In our rotor motor, two 6004 bearings sit on a 20 mm shaft with their facing sides 21 mm apart. An M8 screw in the shaft's end pulls the inner rings together against a shoulder, with roughly 10 kN. Something has to carry that force from one inner ring to the other, so the balls never see it.

The inner rings are 27 mm across at their faces. The outer rings and the housing stand still, and the housing's bore between the bearings is 37 mm. The part turns with the shaft at up to 2,300 rpm. Quantity is 480 a year.

The clamp force must pass through the inner rings only. A plain ring does it: 21 mm long, to match the gap between the bearings, with square ends.

The outside is 25 mm, 1 mm inside the edge of the 27 mm inner ring all round, so it cannot touch the seals or the outer rings. It also clears the fixed housing by 6 mm. The 20.2 mm bore slides over the shaft without gripping it, so the ring seats on the bearing faces and not on the shaft.

That leaves 170 mm² of section, and 10 kN gives 59 MPa, which is little for 7075. Aluminium is therefore strong enough and lighter than steel. The ring is turned from bar and parted off, then tumbled to take the burrs off the edges, because a burr under a bearing face would tilt the ring.

The model, in OpenSCAD:

```openscad
// Bearing spacer.

$fn = 96;

BEARING_W = 12;
BEARING_Z = [28, 61];
SPACER_D = 25;
SPACER_BORE = 20.2;

SPACER_LENGTH = BEARING_Z[1] - BEARING_Z[0] - BEARING_W;

eps = 0.01;

module ring(bore, outside, z0, z1) {
    translate([0, 0, z0])
        difference() {
            cylinder(d = outside, h = z1 - z0);
            translate([0, 0, -eps])
                cylinder(d = bore, h = z1 - z0 + 2 * eps);
        }
}

ring(SPACER_BORE, SPACER_D, 0, SPACER_LENGTH);
```
